We need the front wall inside a welded robot pedestal, 600 a year. It stands between the floor plate and the top plate, whose facing surfaces are 252 mm apart, and helps to carry the robot.

Datum is the robot's vertical axis. Round it, keep clear the openings in the floor plate (400 mm across) and the top plate (440 mm). The pedestal's side plates have their inner faces 400 mm to the left and right; the floor plate ends 480 mm ahead.

Above the top opening sits a round service cover, 412 mm across. A fitter must reach its nuts from the front with either hand, and work on the cables behind it.

Load: allow 65 kN straight down on this piece alone, from 19 kN of weight and the arm's tipping moment. Indoors, dusty.

The wall has to carry 65 kN and still let two arms through. I use one 10 mm plate of S235, which welds well, laser cut and bent once by 70° to a V. Two legs of 425 mm pass outside the 440 mm opening, and the V stands up by itself for welding. Its height is the full 252 mm between the plates.

Each leg has one hand hole, 295 x 172 mm, with 60 mm corner radii so that no sharp corner starts a crack or catches a sleeve. Left sharp, the laser-cut edges would cut the fitter's arms, so they are broken by 0.4 mm on both faces, all round each hole, before the piece is welded in. The holes lie 50 mm from the free ends and 80 mm from the bend, and 40 mm of plate stays above and below for the welds.

At mid-height each leg keeps 130 mm of width: 65,000 / (2 x 130 x 10) = 25 MPa. That is low for S235. The 40 mm strip over each hole works harder. With the load spread along both legs it carries 65,000 / 850 = 76.5 N/mm over 295 mm. The plate beside the hole holds its ends, so the moment at mid-span is 76.5 x 295² / 24 = 277,000 N mm. On a section of 10 x 40² / 6 = 2,667 mm³ that makes 104 MPa, without any help from the top plate welded to it. At the strip's ends the moment is double, 76.5 x 295² / 12 = 555,000 N mm, but there the 60 mm corners deepen it to 100 mm: 555,000 / (10 x 100² / 6) = 33 MPa. S235 yields at 235 MPa, so the holes need no reinforcing rim. The inside bend radius is 16 mm.

The model, in FreeCAD:

```python
"""Pedestal front web.

The origin is the lower outer corner at the free end of the robot's left leg, 105 ahead of the robot's axis and 362 to its left.
x runs along that leg to the bend, y points up, and z points inward through the plate.
"""

import FreeCAD as App
import Part
from FreeCAD import Vector

PEDESTAL_H = 300
FLOOR_T = 20
SEAT_T = 28
POST_H = PEDESTAL_H - FLOOR_T - SEAT_T
WEB_LEG = 425
EDGE_BREAK = 0.4  # on cut edges that a hand meets

t = 10
angle = 70
radius = 16
hinge = Vector(WEB_LEG, 0, t + radius)


def second_leg(shape):
    """Moves a shape from the first leg's frame to the second's."""
    return shape.translated(Vector(WEB_LEG, 0, 0)).rotated(hinge, Vector(0, 1, 0), -angle)


# the way to the service cover
hand_hole = Part.makeBox(345 - 50, POST_H - 80, t + 2, Vector(50, 40, -1))
hand_hole = hand_hole.makeFillet(60, [e for e in hand_hole.Edges if e.BoundBox.ZLength > t])
mirrored_hole = hand_hole.mirror(Vector(WEB_LEG / 2, 0, 0), Vector(1, 0, 0))

leg = Part.makeBox(WEB_LEG, POST_H, t)
end = Part.Face(Part.makePolygon([
    Vector(WEB_LEG, 0, 0),
    Vector(WEB_LEG, POST_H, 0),
    Vector(WEB_LEG, POST_H, t),
    Vector(WEB_LEG, 0, t),
    Vector(WEB_LEG, 0, 0),
]))
bend = end.revolve(hinge, Vector(0, -1, 0), angle)

part = leg.multiFuse([bend, second_leg(leg)]).removeSplitter()
part = part.cut(hand_hole).cut(second_leg(mirrored_hole))

# the hand holes' edges, on both faces
hole_edges = [
    edge
    for face in part.Faces
    for wire in face.Wires
    if not wire.isSame(face.OuterWire)
    for edge in wire.Edges
]
result = part.makeChamfer(EDGE_BREAK, hole_edges)
Part.show(result)
```
